This housing joins a robot's lower arm to its forearm. Origin: elbow axis, in the forearm's plane; x forward, y outward, z up, in mm.

1. Elbow reducer: seat y 175, pilot 255 x 35, 20 M12 on 286.
2. Its motor: seat y 98, facing inward, spigot 114.3, four M12 on 200.
3. Forearm: face x 245, axis z 160, ten M12 on 206. A bearing, 100 outside and 10 wide, starts at x 222; the forearm's 100 spigot follows it in the same bore.
4. Rear motor plate: face x 120. M8 at (y, z) 0, 318; ±94, 218; and on a 216 circle round the forearm's axis at 180, 230, 270, 310 degrees. Dowels 8 at ±108, 238.
5. Greased gears: 184 wheels on the forearm's axis; 76 pinions at y ±59.2, z 271.3. The outer pinion's 25 pin seats at x 214. Grease fittings M10x1: nipples at (165, −106, 180) and, for the reducer, (0, 110, −108); outlet plug at (190, 59, 326).
6. End blocks press 18 kN at (x, z) −172, 135 and 213, 49, y 138 to 178, when the arm is let down on them. In a crash one takes 0.9 kJ, squeezed by 30 mm.
7. Torque 3.9 kN m, peak 10. Yearly: 400.
8. Zero plate, 22 x 12: glued under the reducer's ring at (8, 135, −161).

Seats face four ways and gears need a closed grease room, so one ductile-iron sand casting replaces a gearbox bolted to a bracket.

- The reducer's ring is 326 mm across and 65 mm deep, and runs into a side wall 25 mm thick. At 10 kN m each of its 20 screws carries 10,000 / 0.143 / 20 = 3.5 kN across the joint.
- The gearbox is 216 mm outside and 194 inside: 11 mm walls, with 5 mm round the wheels.
- Two lobes, 112 mm outside and 88 inside, enclose the pinions with 6 mm to spare. The outer lobe runs 27 mm deeper, as its pinion's pin seats there.
- A 16 mm rib ties the forearm's flange to the side wall.
- The stop lugs are cast on, so they need no screws of their own. In a crash an end block averages 0.9 / 0.03 = 30 kN and ends at twice that or more. The lug's root, 44 x 52 mm and 54 mm from the push, reaches ductile iron's yield of 250 MPa at 250 x 44 x 52² / 6 / 54 = 92 kN; the block's maker must confirm that it stays below that at 30 mm. The push returns through the reducer's joint: at 92 kN that is 4.6 kN a screw, and with the torque's 3.5 still under the 10 kN that friction holds at an M12 of class 12.9.

All seats have 3 mm of stock. Reducer seat, motor seat and forearm flange are milled in separate set-ups; the motor plate's seat is machined from the rear.

The model, in build123d:

```python
"""Elbow housing."""

import functools
import math
from typing import NamedTuple
from build123d import *

UP, DOWN, FORE, AFT, FAR, NEAR = (0, 0, 1), (0, 0, -1), (1, 0, 0), (-1, 0, 0), (0, 1, 0), (0, -1, 0)
DRILL_POINT, JIG_POINT = 140, 118  # carbide drills on the machines, twist drills in a jig


class Holes(NamedTuple):
    """Drilled holes. out points out of the metal; a tapped hole has its thread's length; sink is a counterbore (d, depth)."""
    out: tuple
    at: list
    d: float
    depth: float
    thread: float = 0
    sink: tuple = ()
    pitch: float = 0
    reamed: bool = False
    point: float = DRILL_POINT


class Bore(NamedTuple):
    """A milled round recess with a flat floor and a lead-in; rough is the hole that is there before."""
    out: tuple
    at: tuple
    d: float
    depth: float
    rough: float = 0
    lead: float = 1


class DowelSlot(NamedTuple):
    """The milled seat of a second dowel of diameter d. It points at the first dowel, so it clocks the piece and leaves their distance free."""
    out: tuple
    first: tuple
    at: tuple
    d: float
    depth: float


class Facing(NamedTuple):
    """A machined flat: round (d) or oblong (w, h); hole is what is open in its middle."""
    out: tuple
    at: tuple
    size: tuple
    hole: float = 0


class Servo(NamedTuple):
    """A servo motor's catalogue sizes; lengths run back from the flange."""
    frame: float
    circle: float
    screw: float
    spigot: float
    shaft: float
    shaft_l: float
    key: tuple
    flange_t: float
    stator_l: float
    brake_l: float
    length: float
    cap: float
    socket: float
    socket_at: float


class Reducer(NamedTuple):
    """A cycloidal reducer's catalogue sizes; z = 0 is the face on which its case is bolted."""
    flange: float
    flange_t: float
    pilot: float
    pilot_l: float
    body_end: float
    output: float
    back: float
    front: float
    bore: float
    case_holes: Holes
    output_holes: Holes
    input: list
    grease_ways: tuple = ()


class Stop(NamedTuple):
    """Two buffers back to back on a boss of the lower arm: the height of their axis, their radius and plane, the angles of their middles, and the boss's face."""
    hub: float
    r: float
    y: float
    angles: tuple
    face: float


def polar(r, angle):
    return r * math.cos(math.radians(angle)), r * math.sin(math.radians(angle))


def on(axis, level, points):
    """Points (u, v) on a face across an axis: (y, z) across X, (x, z) across Y, (x, y) across Z."""
    return [{"X": (level, u, v), "Y": (u, level, v), "Z": (u, v, level)}[axis] for u, v in points]


def circle(d, angles, centre=(0, 0)):
    """Points on a bolt circle, at the angles given."""
    return [(centre[0] + polar(d / 2, a)[0], centre[1] + polar(d / 2, a)[1]) for a in angles]


def spaced(count, start=0):
    return [start + 360 * k / count for k in range(count)]


def grid(us, vs):
    return [(u, v) for u in us for v in vs]


SHOULDER_X, SHOULDER_Z = 320, 650
ARM_L = 1125
ELBOW_UP = 160
FOREARM_L = 1220
ELBOW_RAISE = 110
ELBOW_LOWER = 80
OVERRUN = 1.5  # degrees from the end of the controller's range to the buffers of axes 2 and 3
STOCK = 3  # machining stock on castings
CAST_R = 5
PITCH = {3: 0.5, 4: 0.7, 5: 0.8, 6: 1, 8: 1.25, 10: 1.5, 12: 1.75, 16: 2, 20: 2.5}  # ISO 261 coarse
CLEAR = {3: 3.4, 4: 4.5, 5: 5.5, 6: 6.6, 8: 9, 10: 11, 12: 13.5, 16: 17.5, 20: 24}  # ISO 273
SINK = {5: (10, 5.5), 6: (11, 6.5), 8: (15, 8.5), 10: (18, 10.5), 12: (20, 13)}  # DIN 974 counterbores
KEY_10 = (10, 8, 50, 5, 3.3)
BEARING_6816 = (80, 100, 10)
NIPPLE_D = 10
BUFFER = (50, 40, 50)  # width, depth, length
ZERO_PLATE = (22, 12, 2)
PLATE_PIN = (8, 24)
SLOT_PLAY, SLOT_TRAVEL = 0.02, 2  # what a dowel's slot is wider and longer than the dowel
MAIN_MOTOR = Servo(180, 200, 12, 114.3, 35, 70, KEY_10, 18, 122, 172, 220, 100, 30, 148)
SPIGOT_L = 9
CASE_3, OUTPUT_3 = circle(286, spaced(20, 9)), circle(170, spaced(10, 18))
REDUCER_3 = Reducer(310, 25, 255, 35, 50, 230, -35, 60, 56, Holes(UP, on("Z", 25, CASE_3), CLEAR[12], 27, sink=SINK[12]), Holes(UP, on("Z", 60, OUTPUT_3), 16, 34, 30),
                    [(17.5, -62), (28, -62), (28, 2.5), (38, 2.5), (38, 22.5), (0, 22.5), (0, -2), (17.5, -2)], grid((0,), (-47, 47)))
SKIRT_Z = 260
PEDESTAL_FLOOR = 273
PINION_PIN_D, PINION_PIN_SEAT = 25, PEDESTAL_FLOOR - SKIRT_Z  # the free end of the outer pinion runs on such a pin
RING_2_D = 410
RING_2_Y = (-35, 15)
FOOT_STOP, HEAD_STOP = Stop(0, 234, 35, (78, 102), 22), Stop(ARM_L, 217, 158, (-100, -75), 142)


def buffer_seats(stop):
    """Where two buffers stand on their boss, in the arm's frame: x points away from the axis, z at the lug that each meets."""
    return [Pos(0, stop.y, stop.hub) * Rot(0, -angle, 0) * Plane((stop.r, 0, -way * BUFFER[2] / 2), FORE, (0, 0, way)).location for way, angle in zip((-1, 1), stop.angles)]


RING_3_Y = (110, 175)
RING_3_D, MOTOR_3_Y, ELBOW_WALL_Y = 326, 98, 135
ELBOW_SIDE = [(0, 0), (72, -146), (245, -14, 10), (245, 205), (130, 205, 20), (60, 150, 60), (-20, 150), (-150, 60), (-205, 104, 12), (-226, 58, 12), (-158, 22)]
ELBOW_LUG = [(-10, 150), (-52, 198, 10), (-84, 186, 10), (-112, 112)]
ELBOW_RIB = ((72, -146), (245, -14), 16, -10)  # its two ends, thickness, near edge at the front
WHEEL_TEETH, PINION_TEETH, ELBOW_MODULE, MOTOR_SPREAD = 90, 36, 2, 28
MOTOR_4_ANGLE, MOTOR_5_ANGLE = 90 - MOTOR_SPREAD, 90 + MOTOR_SPREAD
MOTOR_4_AT, MOTOR_5_AT = circle(ELBOW_MODULE * (WHEEL_TEETH + PINION_TEETH), (MOTOR_4_ANGLE, MOTOR_5_ANGLE))
GEARBOX_X = 120
GEARBOX_FRONT = 245
GEARBOX_ROOM_END = 216
GEARBOX_D, GEARBOX_ROOM, LOBE_D, LOBE_ROOM, LOBE_ENDS, LOBE_ROOM_ENDS = 216, 194, 112, 88, (200, 238), (187, 214)
STOP_LUG, STOP_LUG_Y = [(-70, 0), (24, 0), (24, 22), (-100, 70)], (132, 176)  # outward from the buffer's middle, and back from its face; the range sets the rear lug apart from the wall's ear
STOP_LUGS = [Rot(0, turn, 0) * Pos(0, 0, -ARM_L) * place for turn, place in zip((ELBOW_RAISE + OVERRUN, -ELBOW_LOWER - OVERRUN), buffer_seats(HEAD_STOP))]
MOTOR_PLATE_OUTLINE = [(-117, 170, 14), (-117, 52, 14), (-106, 30, 30), (-120, 0, 14), (-106, -36, 60), (-80, -94, 14), (-30, -104, 60), (0, -122, 14), (30, -104, 60), (80, -94, 14), (106, -36, 60), (106, 44, 10), (117, 58, 8), (117, 170, 14)]
MOTOR_PLATE_SCREWS = [(0, 158), (-94, 58), (94, 58), *circle(216, (180, 230, 270, 310))]
MOTOR_PLATE_DOWELS = grid((-108, 108), (78,))
FOREARM_FLANGE_D = 244
FOREARM_SCREWS = circle(206, spaced(10, 0))
WHEEL_4_SEAT = 23
ELBOW_CUTS = [
    Facing(FAR, (0, RING_3_Y[1], 0), (RING_3_D + 4,), REDUCER_3.pilot - 2 * STOCK),
    Bore(FAR, (0, RING_3_Y[1], 0), REDUCER_3.pilot, REDUCER_3.pilot_l + 1, REDUCER_3.pilot - 2 * STOCK),
    CASE_3_TAPS := Holes(FAR, on("Y", RING_3_Y[1], CASE_3), 12, RING_3_Y[1] - RING_3_Y[0] + 1, 28),
    Facing(NEAR, (0, MOTOR_3_Y, 0), (176, 176), MAIN_MOTOR.spigot - 2 * STOCK),
    Bore(NEAR, (0, MOTOR_3_Y, 0), MAIN_MOTOR.spigot, SPIGOT_L + 1, MAIN_MOTOR.spigot - 2 * STOCK),
    Holes(NEAR, on("Y", MOTOR_3_Y, circle(MAIN_MOTOR.circle, spaced(4, 45))), 12, 29, 24),
    Facing(FORE, (GEARBOX_FRONT, 0, ELBOW_UP), (FOREARM_FLANGE_D + 4,), 94),
    Bore(FORE, (GEARBOX_FRONT, 0, ELBOW_UP), BEARING_6816[1], WHEEL_4_SEAT, 94),
    Holes(FORE, on("X", GEARBOX_FRONT, [(u, ELBOW_UP + v) for u, v in FOREARM_SCREWS]), 12, 25, 21),
    MOTOR_PLATE_TAPS := Holes(AFT, on("X", GEARBOX_X, [(u, ELBOW_UP + v) for u, v in MOTOR_PLATE_SCREWS]), 8, 18, 16),
    PLATE_PIN_SEATS := Holes(AFT, on("X", GEARBOX_X, [(u, ELBOW_UP + v) for u, v in MOTOR_PLATE_DOWELS]), PLATE_PIN[0], 14, reamed=True),
    NIPPLE_4_TAP := Holes(NEAR, [(165, -GEARBOX_D / 2 - 1, ELBOW_UP + 20)], NIPPLE_D, 20, 16, (18, 3), 1),
    OUTLET_4_TAP := Holes(UP, [(190, MOTOR_4_AT[0], ELBOW_UP + MOTOR_4_AT[1] + LOBE_D / 2 - 1)], NIPPLE_D, 15, 13, pitch=1),
    NIPPLE_3_TAP := Holes(NEAR, [(0, RING_3_Y[0], -108)], NIPPLE_D, 25, 12, pitch=1),
    PINION_4_SEAT := Holes(AFT, [(LOBE_ROOM_ENDS[1], MOTOR_4_AT[0], ELBOW_UP + MOTOR_4_AT[1])], PINION_PIN_D, PINION_PIN_SEAT + 1, reamed=True, point=JIG_POINT),
]
BELL_X = 900
BELL_D = 250
SHROUD_Z = BELL_X + 2 - FOREARM_L
WRIST_NEAR = 62
CHEEK_NEAR = (-93, -66)
CASE_6_X = 178
SIDE_RADII = (70, 56)  # these only place zero marks on the wrist and the tilting housing
ZERO_MARKS = {
    "turret": [(UP, (SHOULDER_X, RING_2_Y[1] - 8, SHOULDER_Z + RING_2_D / 2 - 1), FAR)],
    "lower arm": [(NEAR, (0, FOOT_STOP.face + 1, FOOT_STOP.r - 17), DOWN), (NEAR, (8, HEAD_STOP.face + 1, ARM_L - HEAD_STOP.r + 16), UP)],
    "elbow": [(DOWN, (8, HEAD_STOP.face - 7, 2 - RING_3_D / 2), FAR)],
    "forearm": [(AFT, (2 - BELL_D / 2, 0, BELL_X - 7), UP)],
    "wrist": [(AFT, (2 - BELL_D / 2, 0, SHROUD_Z + 7), DOWN), (AFT, (-WRIST_NEAR + 1, 0, -SIDE_RADII[0] - 10), UP)],
    "tilting housing": [(AFT, (1 - SIDE_RADII[0], CHEEK_NEAR[1] - 7, 0), FAR), (FAR, (CASE_6_X - 7, 94.5, 0), FORE)],
}


def side(y):
    return Plane.XZ.offset(-y)


def end(x):
    return Plane.YZ.offset(x)


def facing(out, at):
    """The plane at a point whose z points out of the metal."""
    return Plane(at, FAR if abs(out[0]) == 1 else FORE, out)


def outline(points, chamfered=False):
    """A face through corners (u, v) or (u, v, size): the size rounds the corner, or chamfers it."""
    corners = [Vector(p[0], p[1]) for p in points]
    spans = []
    for k, p in enumerate(points):
        here = corners[k]
        back, onward = (corners[k - 1] - here).normalized(), (corners[(k + 1) % len(points)] - here).normalized()
        half = math.radians(back.get_angle(onward)) / 2
        size = p[2] if len(p) > 2 else 0
        reach = size if chamfered else size / math.tan(half)
        crown = here + (back + onward).normalized() * (size / math.sin(half) - size) if size else here
        spans.append((here + back * reach, crown, here + onward * reach))
    edges = []
    for k, (first, crown, last) in enumerate(spans):
        if first != last:
            edges.append(Edge.make_line(first, last) if chamfered else Edge.make_three_point_arc(first, crown, last))
        edges.append(Edge.make_line(last, spans[(k + 1) % len(spans)][0]))
    face = Face(Wire(edges))
    return face if face.normal_at().Z > 0 else -face


def turned(profile):
    """The half section (r, z, chamfer) of a turned piece, to be revolved about Z."""
    return Plane.XZ * outline(profile, chamfered=True)


def cast_section(profile):
    """The half section (r, z, radius) of a round casting, to be revolved about Z."""
    return Plane.XZ * outline(profile)


def cast_slab(section, thickness, way, radius=CAST_R):
    """A cast wall or lug, with the edges of both its faces rounded."""
    with BuildPart(mode=Mode.PRIVATE) as slab:
        extrude(section, thickness, dir=way)
        fillet(slab.faces().filter_by(Axis((0, 0, 0), way)).edges(), radius)
    return slab.part


def core_diameter(holes):
    """The drill for a hole: d less the pitch if it is tapped."""
    return round((holes.d - (holes.pitch or PITCH[holes.d])) * 20 + 0.01) / 20 if holes.thread else holes.d


def cutters(cut):
    """The metal that a machining feature takes away."""
    if isinstance(cut, Facing):
        place = facing(cut.out, cut.at)
        if len(cut.size) == 1:
            return [Solid.make_cylinder(cut.size[0] / 2, 2 * STOCK, place)]
        return [Solid.make_box(*cut.size, 2 * STOCK, place.shift_origin(place.from_local_coords((-cut.size[0] / 2, -cut.size[1] / 2, 0))))]
    if isinstance(cut, DowelSlot):
        with BuildSketch(Plane(cut.at, Vector(cut.first) - Vector(cut.at), cut.out), mode=Mode.PRIVATE) as slot:
            SlotCenterToCenter(SLOT_TRAVEL, cut.d + SLOT_PLAY)
        return [Solid.extrude(slot.sketch.face(), -cut.depth * Vector(cut.out))]
    r = cut.d / 2
    if isinstance(cut, Bore):
        mouth = [(r, -cut.lead), (r + cut.lead, 0), (r + cut.lead, 0.5)] if cut.lead else [(r, 0.5)]
        profile, places = [(0, -cut.depth), (r, -cut.depth), *mouth, (0, 0.5)], [cut.at]
    else:
        core = core_diameter(cut) / 2
        point = core / math.tan(math.radians(cut.point / 2)) if 2 * core <= 25 else 0  # larger drills are flat
        profile = [(0, -cut.depth - point), (core, -cut.depth)] + ([(core, -cut.thread), (r, -cut.thread)] if cut.thread and cut.thread < cut.depth else [(r, -cut.depth)] * bool(cut.thread))
        profile += [(r, -cut.sink[1]), (cut.sink[0] / 2, -cut.sink[1]), (cut.sink[0] / 2, 6), (0, 6)] if cut.sink else [(r, 0.5), (0, 0.5)]
        places = cut.at
    tool = Solid.revolve(turned(profile), 360, Axis.Z)
    return [facing(cut.out, at).location * tool for at in places]


def machine(cuts):
    """Cuts faces, bores and holes into the part that is being built."""
    for cut in cuts:
        add(cutters(cut), mode=Mode.SUBTRACT)


def zero_seat(mark):
    """The place of a zero plate: its z points out of the metal, its y at the mark that it meets."""
    out, at, way = mark
    return Plane(at, Vector(way).cross(Vector(out)), out).location


def zero_flats(casting):
    """Sinks the flats for a casting's zero plates into the part that is being built."""
    length, width = ZERO_PLATE[0] + 2, ZERO_PLATE[1] + 2
    flat = Pos(-length / 2, -width / 2, 0) * Solid.make_box(length, width + STOCK + 1, STOCK)
    add([zero_seat(mark) * flat for mark in ZERO_MARKS[casting]], mode=Mode.SUBTRACT)


def stop_lug(place, shape, span):
    """The cast lug that a buffer standing at this place meets, between two planes across y."""
    corners = [(place * Pos(u, 0, BUFFER[2] + v)).position for u, v in shape]
    return cast_slab(side(span[0]) * outline([(p.X, p.Z, 3) for p in corners]), span[1] - span[0], FAR, 2)


@functools.cache
def elbow_casting():
    axis = (0, ELBOW_UP)
    lobes = [(y, ELBOW_UP + z) for y, z in (MOTOR_5_AT, MOTOR_4_AT)]
    rear = GEARBOX_X
    with BuildPart() as elbow:
        with BuildSketch(side(RING_3_Y[1] + STOCK)):
            Circle(RING_3_D / 2)
        extrude(amount=RING_3_Y[1] + STOCK - RING_3_Y[0])
        fillet(elbow.edges().filter_by(GeomType.CIRCLE).sort_by(Axis.Y)[0], 7)
        add(cast_slab(side(RING_3_Y[0]) * outline(ELBOW_SIDE), ELBOW_WALL_Y - RING_3_Y[0], FAR))
        add(cast_slab(side(ELBOW_WALL_Y) * outline(ELBOW_LUG), 30, FAR))
        add([stop_lug(place, STOP_LUG, STOP_LUG_Y) for place in STOP_LUGS])
        zero_flats("elbow")
        with BuildSketch(side(RING_3_Y[0])):
            RectangleRounded(172, 172, 22)
        extrude(amount=RING_3_Y[0] - MOTOR_3_Y + STOCK)
        start, stop, thickness, near = ELBOW_RIB
        run = Vector(stop[0] - start[0], 0, stop[1] - start[1])
        rib = Plane((start[0], 0, start[1]), run, run.cross(Vector(FAR)))
        extrude(rib * outline([(0, RING_3_Y[0] + 5), (0, RING_3_Y[0] - 2), (run.length - 14, near, 8), (run.length - 3, near), (run.length - 3, RING_3_Y[0] + 5)]), thickness, dir=rib.z_dir)
        extrude(end(GEARBOX_FRONT - 19) * outline([(near, stop[1], 6), (RING_3_Y[0] + 5, stop[1]), (RING_3_Y[0] + 5, ELBOW_UP), (-70, ELBOW_UP - 85)]), 17, dir=FORE)
        # gearbox
        with BuildSketch(end(rear)):
            with Locations(axis):
                Circle(GEARBOX_D / 2)
            with Locations((110, ELBOW_UP - 5)):
                Rectangle(40, 96)
        extrude(amount=GEARBOX_FRONT - 6 - rear)
        for at, front in zip(lobes, LOBE_ENDS):
            revolve(facing(FORE, (0, *at)).location * cast_section([(0, rear), (LOBE_D / 2, rear), (LOBE_D / 2 - 2, front, 14), (0, front)]), Axis((0, *at), FORE))
        with BuildSketch(end(rear)):
            with Locations((0, lobes[0][1] + 10)):
                Rectangle(2 * lobes[1][0], 80)
        extrude(amount=LOBE_ENDS[0] - 30 - rear)
        extrude(end(rear - STOCK) * Pos(*axis) * outline(MOTOR_PLATE_OUTLINE), 22 + STOCK, dir=FORE)
        revolve(facing(FORE, (0, *axis)).location * cast_section([(0, GEARBOX_ROOM_END), (FOREARM_FLANGE_D / 2, GEARBOX_ROOM_END, 6), (FOREARM_FLANGE_D / 2, GEARBOX_FRONT + STOCK), (0, GEARBOX_FRONT + STOCK)]), Axis((0, *axis), FORE))
        # cored rooms
        for d, front, at in ((GEARBOX_ROOM, GEARBOX_ROOM_END, axis), (94, GEARBOX_FRONT + 10, axis), (LOBE_ROOM, LOBE_ROOM_ENDS[0], lobes[0]), (LOBE_ROOM, LOBE_ROOM_ENDS[1], lobes[1])):
            with BuildSketch(end(front)):
                with Locations(at):
                    Circle(d / 2)
            extrude(amount=rear - STOCK - front, mode=Mode.SUBTRACT)
        for d, y in ((REDUCER_3.pilot - 2 * STOCK, 132), (MAIN_MOTOR.spigot - 2 * STOCK, MOTOR_3_Y - 10)):
            with BuildSketch(side(y)):
                Circle(d / 2)
            extrude(amount=y - RING_3_Y[1] - 10, mode=Mode.SUBTRACT)
    return elbow.part


with BuildPart() as elbow:
    add(elbow_casting())
    extrude(end(GEARBOX_X) * Pos(0, ELBOW_UP) * outline(MOTOR_PLATE_OUTLINE), STOCK, dir=AFT, mode=Mode.SUBTRACT)  # the motor plate's seat
    machine(ELBOW_CUTS)

result = elbow.part
```
